Please design the shaft on which the toothed sector of a pressure gauge swings. It turns back and forth by up to 31° and never makes a full turn.

It runs in two brass plates, 1.6 mm thick and 8.8 mm apart, each with a reamed 2.0 mm hole. The sector is 1.6 mm brass with a reamed 3.0 mm bore. Its back face must sit 4.6 mm in front of the rear plate, square to the shaft, and it must not slip.

The link pulls the sector with about 2 N at worst, on a 12.6 mm arm, against a stop; the bearings then share about 5 N. Friction shows up directly as a reading error, so the shaft must turn freely from -40 to +60 °C without oil. The shaft may stand out at most 0.2 mm in front of the front plate. Annual quantity is 20,000.

Low friction calls for thin pivots, and an unlubricated pair for unlike metals. I choose nickel silver, which runs well in brass and does not rust. The pivots are 1.96 mm, with 0.04 mm play in the plates.

The sector presses onto a 3.025 mm seat, 0.025 mm tight in its bore, against a 4.5 mm shoulder that sets its height and keeps it square. A 2.96 mm pilot, 0.9 mm long, leads the sector on straight before the press fit begins.

The shoulders leave 0.1 mm of end play at each plate, so the shaft cannot bind. It is 12 mm long and, midway in its end play, ends flush with the front plate. Both ends have 0.2 mm chamfers to find their holes at assembly.

Seat and both pivots are turned in one chucking, so that they are concentric.

CAD program (build123d, mm):

```python
"""Sector arbor, front end up.

z = 0 is its rear end, level with the rear plate's back; that plate's front face is at z = 1.6.
STEP_Z (rear plate's back) and SECTOR_Z (sector's back) are heights in the whole gauge.
"""

from build123d import *

STEP_Z = 22
SECTOR_Z = 28.2
PLATE_T = 1.6
PLATE_GAP = 8.8
BASE_TOP = STEP_Z + PLATE_T
TOP_PLATE_Z = BASE_TOP + PLATE_GAP
PIVOT_D = 2
SEAT_D = 3
PLAY, END_PLAY, TIGHT = 0.04, 0.1, 0.025
LOW_SHOULDER, HIGH_SHOULDER = BASE_TOP + END_PLAY, TOP_PLATE_Z - END_PLAY
PIVOT = (PIVOT_D - PLAY, PLATE_T + END_PLAY)
PILOT = (SEAT_D - PLAY, 0.9)  # leads the sector onto its press seat
ARBOR = [PIVOT, (4.5, SECTOR_Z - LOW_SHOULDER), (SEAT_D + TIGHT, HIGH_SHOULDER - PILOT[1] - SECTOR_Z), PILOT, PIVOT]
LEAD = 0.2  # chamfer on turned ends
steps = ARBOR
z = 0
lead = LEAD
taper = 0

outline = [(0, z)]
for d, length in steps:
    outline += [(d / 2, z), (d / 2, z + length)]
    z += length
outline[-1] = ((d - taper * length) / 2, z)
with BuildPart() as piece:
    with BuildSketch(Plane.XZ):
        Polygon(*dict.fromkeys(outline), (0, z), align=None)
    revolve(axis=Axis.Z)
    if lead:
        rims = piece.edges().filter_by(GeomType.CIRCLE).sort_by(Axis.Z)
        chamfer([rims[0], rims[-1]], lead)

result = piece.part
```
